The middle gear of a floor robot's drive: it takes power from a motor pinion lying on its side and passes it to a large flat gear.

- Datum: height of the motor axis, on this gear's own vertical axis.
- It spins on a fixed 2.0 mm steel pin between casing faces at −4.55 and +4.95 mm.
- Motor pinion: acetal, 10 teeth, module 0.5, 20°, shifted +0.3. It lies 9.6 to 14.6 mm from the axis and drives this gear from below. Ratio 4.8 : 1.
- Output gear: acetal, 60 teeth, module 0.5, shifted −0.3, 17.92 mm away, its teeth from −3.5 to −0.7 mm. Ratio 5 : 1.
- Another gear's tips pass 13.8 mm from the axis, above the motor axis.
- 2,080 rpm; 11 N mm at stall. Greased.
- Yearly need: 200,000.

The two ratios fix a 48-tooth crown and a 12-tooth pinion. I mould them as one piece, so no joint has to carry the torque. PA6 suits it because both mates are acetal, and unlike plastics wear each other less.

The crown's teeth point down at the motor pinion, between radii of 11.75 and 13 mm. Its disc is 1.3 mm thick and ends at 13.05 mm, 0.7 short of the passing gear. The pinion runs from −4.3 mm up to the disc, so it covers the output gear's whole face. Its +0.3 shift matches the output gear's −0.3. At stall its teeth carry 11 / 3 = 3.7 N.

The motor pinion pushes the crown upward, out of mesh. A 5 mm hub therefore ends at +4.9 mm, only 0.05 under the casing. The 2.15 mm bore runs freely on the pin.

CAD program (build123d, mm):

```python
"""Layshaft gear. A crown wheel with its teeth down, over a pinion. The motor axis lies at z = 34.1 (BOX_SPLIT), not at z = 0."""

from math import acos, cos, degrees, pi, radians, sin, tan
from build123d import *

def polar(r, angle, about=(0, 0)):
    return about[0] + r * cos(radians(angle)), about[1] + r * sin(radians(angle))


R = 125
DRAFT = 1
MODULE, SHIFT, BACKLASH = 0.5, 0.3, 0.1
Z_MOTOR = 10
Z_CROWN = 48
Z_PINION = 12
RUN_BORE = 2.15
HUB = 5
BOX_SPLIT = 34.1
LAY_LOW = 29.8
LAY_HIGH = 39


def prism(outline, z0, z1, draft=DRAFT, blend=0.0):
    """blend rounds the edges at z1."""
    face = outline.face()
    face = face if face.normal_at().Z > 0 else -face
    rise = (0, 0, abs(z1 - z0))
    solid = Solid.extrude_taper(face, rise, draft) if draft else Solid.extrude(face, rise)
    solid = solid.fillet(blend, solid.faces().sort_by(Axis.Z)[-1].edges()) if blend else solid
    return (solid if z1 > z0 else solid.mirror(Plane.XY)).moved(Pos(0, 0, z0))


def inside_corners(shape):
    """The edges at which two faces meet in a sharp inside corner."""
    sides = {}
    for face in shape.faces():
        for edge in face.edges():
            sides.setdefault(edge, []).append(face)
    corners = ShapeList()
    for edge, both in sides.items():
        if len(both) == 2:
            first, second = (face.normal_at(edge @ 0.5) for face in both)
            if first.cross(second).dot(edge % 0.5) < -0.3:
                corners.append(edge)
    return corners


def rooted(body, z, radius):
    """The body with a fillet round its foot, where it stands on a face at z or hangs from it."""
    ground = Solid.make_box(4 * R, 4 * R, 1, Plane((-2 * R, -2 * R, z - (body.center().Z > z))))
    whole = ground.fuse(body)
    return whole.fillet(radius, inside_corners(whole).filter_by_position(Axis.Z, z - 0.01, z + 0.01)).cut(ground)


def pad(outline, z0, z1, draft=DRAFT, at=((0, 0),), mode=Mode.ADD, blend=0.0, root=0.0):
    body = prism(outline, z0, z1, draft, blend)
    body = rooted(body, z0, root) if root else body
    with Locations(*at):
        add(body, mode=mode)


def revolved(profile):
    """A solid about z from (radius, z) corners; a third number rounds its corner."""
    with BuildPart() as round_body:
        with BuildSketch(Plane.XZ) as section:
            Polygon(*[corner[:2] for corner in profile], align=None)
            for r, z, blend in (corner for corner in profile if any(corner[2:])):
                fillet(section.vertices().sort_by_distance((r, z))[0], blend)
        revolve()
    return round_body.part


def turn(profile, at=((0, 0),), mode=Mode.ADD, root=0.0):
    """root rounds its foot, at the level of the first corner."""
    body = revolved(profile)
    body = rooted(body, profile[0][1], root) if root else body
    with Locations(*at):
        add(body, mode=mode)


def boss(d, z0, z1, at=((0, 0),), draft=DRAFT, mode=Mode.ADD, blend=0.0, root=0.0):
    turn([(0, z0), (d / 2, z0), (d / 2 - abs(z1 - z0) * tan(radians(draft)), z1, blend), (0, z1)], at, mode, root)


def bore(d, z0, z1, at=((0, 0),), draft=0, lead=0.0, blend=0.0):
    """A hole from its mouth at z0, with a lead-in chamfer."""
    mouth = [(d / 2 + lead, z0), (d / 2, z0 + (lead if z1 > z0 else -lead))] if lead else [(d / 2, z0)]
    turn([(0, z0), *mouth, (d / 2 - abs(z1 - z0) * tan(radians(draft)), z1, blend), (0, z1)], at, Mode.SUBTRACT)


def involute(angle):
    return tan(angle) - angle


PRESSURE = radians(20)


def half_tooth(teeth, shift, r):
    """Half the angle that a tooth fills at radius r."""
    base = MODULE * teeth / 2 * cos(PRESSURE)
    thick = MODULE * (pi / 2 + 2 * shift * tan(PRESSURE)) - BACKLASH / 2
    return thick / (MODULE * teeth) + involute(PRESSURE) - involute(acos(min(base / r, 1)))


def spur(teeth, shift=0.0):
    """The outline of an involute gear with a tooth on +x."""
    pitch = MODULE * teeth / 2
    root, tip = pitch - MODULE * (1.25 - shift), pitch + MODULE * (1 + shift - 0.1 * (shift > 0))
    start = max(root, pitch * cos(PRESSURE))
    with BuildSketch() as outline:
        with BuildLine():
            for k in range(teeth):
                flank = lambda r, side, n=k: polar(r, 360 * n / teeth + side * degrees(half_tooth(teeth, shift, r)))
                for side in (-1, 1):
                    ThreePointArc(flank(start, side), flank(0.6 * start + 0.4 * tip, side), flank(tip, side))
                    if start > root:
                        Line(flank(root, side), flank(start, side))
                Line(flank(tip, -1), flank(tip, 1))
                Line(flank(root, 1), flank(root, -1, k + 1))
        make_face()
    return outline.sketch


def crown_root(pinion):
    """From a pinion's axis to the disc of its crown wheel."""
    return MODULE * (pinion / 2 + 1.25 + SHIFT)


def crown_teeth(teeth, pinion, outer, axis_z, way):
    """Face teeth for a pinion whose axis lies at axis_z; the disc lies toward way. The flanks lean more toward the rim."""
    with BuildPart() as tooth:
        for r in (MODULE * teeth / 2 - 0.25, outer):
            rolling = r * pinion / teeth
            slope = tan(acos(MODULE * pinion / 2 * cos(PRESSURE) / rolling))
            half = pi * r / teeth - rolling * half_tooth(pinion, SHIFT, rolling) - BACKLASH / 4
            tip, root = max(MODULE * (pinion / 2 - 0.95 + SHIFT), rolling - (half - 0.1) / slope), crown_root(pinion)
            side = [(min(half + (h - rolling) * slope, 0.46 * 2 * pi * r / teeth), axis_z + way * h) for h in (tip, root)]
            with BuildSketch(Plane.YZ.offset(r)):
                corners = [*side, *[(-y, z) for y, z in side[::-1]]]
                Polygon(*corners[::-way], align=None)
        loft(ruled=True)
    with PolarLocations(0, teeth):
        add(tooth.part)


disc, rim = BOX_SPLIT + crown_root(Z_MOTOR), 13
with BuildPart() as gear:
    boss(2 * rim + 0.1, disc, disc + 1.3, draft=0)
    boss(HUB, disc, LAY_HIGH, draft=0)
    pad(spur(Z_PINION, SHIFT), LAY_LOW, disc, 0)
    crown_teeth(Z_CROWN, Z_MOTOR, rim, BOX_SPLIT, 1)
    bore(RUN_BORE, LAY_LOW, LAY_HIGH, lead=0.2)

result = gear.part
```
